Two of these per machine, 800 a year, tie the base's side walls together and hold up the ends of a hot tray and its chain tracks. Take z from the base's lower edge, y from its centreline and x outward from the member's inner face.

The side walls' inner faces are at y ±233.8. From x 4 on, lips hang at y ±152.5 down to z 159. Tray and tracks rest at z 169.9, out to y ±147, and are screwed down at x 14, y ±121. A pan is screwed to the inner face at y ±60, z 141, and chain guides at y ±166 and ±182, z 143. All these are 4.2 mm tapping screws.

The returning chains pass below, with their tops at z 125.6. Allow 150 N downward, shared between the two tray screws' positions.

The member is a shallow beam between two walls, with a seat on top. It is 1.5 mm DC01 steel, laser cut, folded, and welded and coated with the base. That thickness also gives the tapping screws something to bite in their 3.2 mm holes, so no nuts are needed.

The web starts at z 131, 5 mm above the returning chains. Its middle, 294 mm wide, rises to a 24 mm flange at z 169.9, which forms the seat and clears the lips by 5.5 mm on each side. Towards the walls the web is 26 mm deep.

The step at y ±147 is the weak section. With 75 N at each wall, 87 mm away, the moment is 6,500 N·mm. Over 1.5 × 26² / 6 = 169 mm³ that gives 39 MPa.

The tray screws stand 13.25 mm off the middle of the web's thickness, so the load also twists the web between step and wall, with 75 × 13.25 = 990 N·mm. Over 26 × 1.5² / 3 = 19.5 mm³ that gives 51 MPa of shear. Together they come to at most √(39² + 3 × 51²) = 97 MPa, under the 140 MPa that is the least yield strength to reckon with for DC01.

The model, in OpenSCAD:

```openscad
// Cross member.

$fn = 96;

SHEET = 1;
BASE_T = 1.2;
BRACKET_T = 1.5;
MOUNT_T = 3;
PILOT = 3.2;
BOTH = [-1, 1];
WIDTH = 470;
HEIGHT = 186;
LIP = 27;
PITCH = 12.7;
LINK_H = 10.3;
TEETH = 14;
AXLE_Z = 149;
CROSS_X = 376;
CROSS_FOOT = 131;
TRACK_Y = 121;
TRACK_SCREWS = [-390, -130, 130, 390];
SHOE_SCREWS = [[166, 143], [182, 143]];
TRAY_EDGE = 147;
PAN_SCREWS = [[-60, 141], [60, 141]];

function pitch_radius(teeth) = PITCH / 2 / sin(180 / teeth);

TRACK_Z = AXLE_Z + pitch_radius(TEETH) - LINK_H / 2;
CROSS_Z = TRACK_Z - BRACKET_T - SHEET;

// Points of an arc about c, from angle a to angle b.
function arc(c, r, a, b, n = $fn / 4) =
    [for (i = [0:n]) let (w = a + (b - a) * i / n) c + r * [cos(w), sin(w)]];

// A flange: the sheet runs up to the outside corner at height z, and turns along +x.
module flange(t, z, length, depth, reach = 3) {
    bend = [2 * t, z - 2 * t];
    rotate([90, 0, 0])
        linear_extrude(length, center = true)
            polygon(concat(
                [[0, z - reach * t]],
                arc(bend, 2 * t, 180, 90),
                [[depth, z], [depth, z - t]],
                arc(bend, t, 90, 180),
                [[t, z - reach * t]]
            ));
}

// An upright sheet that stands on the foot, centred on y.
module web(width, height) {
    translate([0, -width / 2, CROSS_FOOT])
        cube([BRACKET_T, width, height]);
}

// Cutters for holes through the sheet that lies at the XY plane.
module holes(d, points) {
    for (p = points)
        translate(p)
            cylinder(d = d, h = 2 * MOUNT_T, center = true);
}

top = CROSS_Z - 2 * BRACKET_T;

module member() {
    difference() {
        union() {
            web(WIDTH - 2 * BASE_T, HEIGHT - LIP - 2 - CROSS_FOOT);
            web(2 * TRAY_EDGE, top - CROSS_FOOT);
            flange(BRACKET_T, CROSS_Z, 2 * TRAY_EDGE, 24);
        }
        translate([0, 0, CROSS_Z])
            holes(PILOT, [for (s = BOTH) [TRACK_SCREWS[3] - CROSS_X, s * TRACK_Y]]);
        rotate([90, 0, 90])
            holes(PILOT, concat(
                PAN_SCREWS,
                [for (p = SHOE_SCREWS, s = BOTH) [s * p[0], p[1]]]
            ));
    }
}

member();
```
